An Arduino Uno R3 has to sit firmly on the plywood floor of a small robot while children push a USB plug in and out, with up to about 35 N. Design what carries it; one a year.

Positions are from the board's corner by the power jack, x along the board:
- The board is 68.6 × 53.3 mm and 1.6 mm thick. It has 3.2 mm holes at (14, 2.5), (66, 7.6), (66, 35.6) and (15.2, 50.8).
- A pin header on top begins 2.3 mm from the centre of the last hole.
- The plywood is solid from x = -6 to 78; beyond that are openings.
- A bolt head, 5.6 mm across and 2.4 mm high, stands on the plywood at (30, 27).
- The underside of the board has sharp solder joints, which must touch nothing.

A plate with four bosses is a quick filament print, so it is PLA, built up from the plate.

The plate is 64 × 58 mm and 1.6 mm thick, and lies wholly on solid plywood. A 42 × 38 mm window clears the bolt head. What remains is about 2,100 mm² of glue face, so a 35 N push loads the glue with under 0.02 MPa.

The bosses are 6.5 mm across and 9 mm high. That keeps the solder joints well off the plate and gives a 2.9 × 9.5 mm tapping screw its full 7.9 mm below the board.

Three bosses have 2.4 mm pilot holes. At the fourth hole a 5.5 mm screw head would hit the header 2.3 mm away, so that boss carries a plain 2.8 mm pin instead. It stands 0.8 mm above the board and is chamfered to find the hole. This boss's rim reaches under the header's first solder joint and must be filed back there.

The part in build123d (millimetres):

```python
"""Controller tray."""

from build123d import *

LEAD_IN = 0.4  # chamfer on printed pieces
TAPPING_PILOT = 2.4
PCB = 1.6
UNO_SCREW_HOLES, UNO_PIN_HOLE = [(13.97, 2.54), (66.04, 7.62), (66.04, 35.56)], (15.24, 50.8)
TRAY, TRAY_WINDOW, TRAY_MIDDLE, TRAY_CORNER = (64, 58), (42, 38), (40, 26.5), 4
TRAY_PLATE, TRAY_HEIGHT, TRAY_BOSS, TRAY_PIN = 1.6, 9, 6.5, 2.8
UP = (Align.CENTER, Align.CENTER, Align.MIN)

with BuildPart() as tray:
    with BuildSketch():
        with Locations(TRAY_MIDDLE):
            RectangleRounded(*TRAY, TRAY_CORNER)
            RectangleRounded(*TRAY_WINDOW, TRAY_CORNER, mode=Mode.SUBTRACT)
    extrude(amount=TRAY_PLATE)
    with Locations(*UNO_SCREW_HOLES, UNO_PIN_HOLE):
        Cylinder(TRAY_BOSS / 2, TRAY_HEIGHT, align=UP)
    with Locations(UNO_PIN_HOLE):
        Cylinder(TRAY_PIN / 2, TRAY_HEIGHT + PCB + 2 * LEAD_IN, align=UP)
    chamfer(tray.edges().sort_by(Axis.Z)[-1], LEAD_IN)
    with Locations((0, 0, TRAY_HEIGHT)), Locations(*UNO_SCREW_HOLES):
        CounterSinkHole(TAPPING_PILOT / 2, TAPPING_PILOT / 2 + LEAD_IN, counter_sink_angle=90)

result = tray.part
```
